I need the top plate of a router's dust hood. It hangs from a clamp on the spindle and carries the hose stubs, brushes and skirts. Origin at the spindle's axis, x along the hood.

The spindle body is 100 mm across and passes through. The clamp stands on top and is held by two M5 screws from above at (36.5, ±50); they reach 6 mm below its foot. Two hose stubs with 52 mm necks are glued in at (±111, 0). Underneath lie bars with M4 threads at (±77.5, ±57), (±127, ±57), (±145.5, ±57) and (±145.5, 0). Sheet skirts 1.5 mm thick cover the front and end edges, and the finished hood is 305 x 128 mm. Loads are the hood's own weight and the tug of two hoses. Output is 200 a year, and our tumbler can't take parts 300 mm long.

The clamp screws decide the thickness: they reach 6 mm in, so a 6 mm plate gives them thread over its full depth and nothing sticks out below. I use 5052 sheet.

The outline is 302 x 125 mm, 1.5 mm inside the hood's size all round, so the skirts lie against the plate's edges. The spindle gets a 102 mm hole, 1 mm clear all round; that leaves 11.5 mm of plate on either side. The hose ports are 52.2 mm, which gives the glue 0.1 mm all round.

Outline and large holes are cut by laser. The mill then drills fourteen 4.5 mm holes for the bar screws and makes the two M5 threads. At 302 mm the plate is too long to tumble, so the mill also breaks the edges of both faces by 0.3 mm.

The part in build123d (millimetres):

```python
"""Shoe plate."""

from build123d import *

CLEAR = {3: 3.4, 4: 4.5, 5: 5.5, 6: 6.6}  # clearance holes
BREAK = 0.3
CORNER_R = 1  # the upright corners of plates
SHOE_L = 305
SHOE_W = 128
SHOE_T = 6
SKIRT_T = 1.5
BAR_W = 8
BRUSH_BACK_T = 1.5
BAR_INSET = SKIRT_T + BRUSH_BACK_T + BAR_W / 2
BAR_X = SHOE_L / 2 - BAR_INSET
BAR_Y = SHOE_W / 2 - BAR_INSET
LONG_BAR_SCREWS, END_BAR_SCREWS = (-127, -77.5, 77.5, 127), (-BAR_Y, 0, BAR_Y)
SHOE_HOLE = 102
CLAMP_FEET = [(36.5, 50), (36.5, -50)]
SPIGOT_X = 111
SPIGOT_PILOT = 52
SHOE_PORT = SPIGOT_PILOT + 0.2  # with room for the glue
TOP = (Align.CENTER, Align.CENTER, Align.MAX)


def bore(d, depth):
    """A hole down from each current location."""
    Cylinder(d / 2, depth, align=TOP, mode=Mode.SUBTRACT)


SHOE_SCREW_POINTS = ([(x, side * BAR_Y) for side in (-1, 1) for x in LONG_BAR_SCREWS] + [(side * BAR_X, y) for side in (-1, 1) for y in END_BAR_SCREWS])
SPIGOT_POINTS = [(-SPIGOT_X, 0), (SPIGOT_X, 0)]


def shoe_flat():
    with BuildSketch() as flat:
        RectangleRounded(SHOE_L - 2 * SKIRT_T, SHOE_W - 2 * SKIRT_T, CORNER_R)
        Circle(SHOE_HOLE / 2, mode=Mode.SUBTRACT)
        with Locations(*SPIGOT_POINTS):
            Circle(SHOE_PORT / 2, mode=Mode.SUBTRACT)
    return flat.sketch


with BuildPart() as plate:
    extrude(shoe_flat(), -SHOE_T)
    chamfer(plate.edges().filter_by(Plane.XY), BREAK)
    with Locations(*SHOE_SCREW_POINTS):
        bore(CLEAR[4], SHOE_T)
    with Locations(*CLAMP_FEET):
        bore(5, SHOE_T)

result = plate.part
```
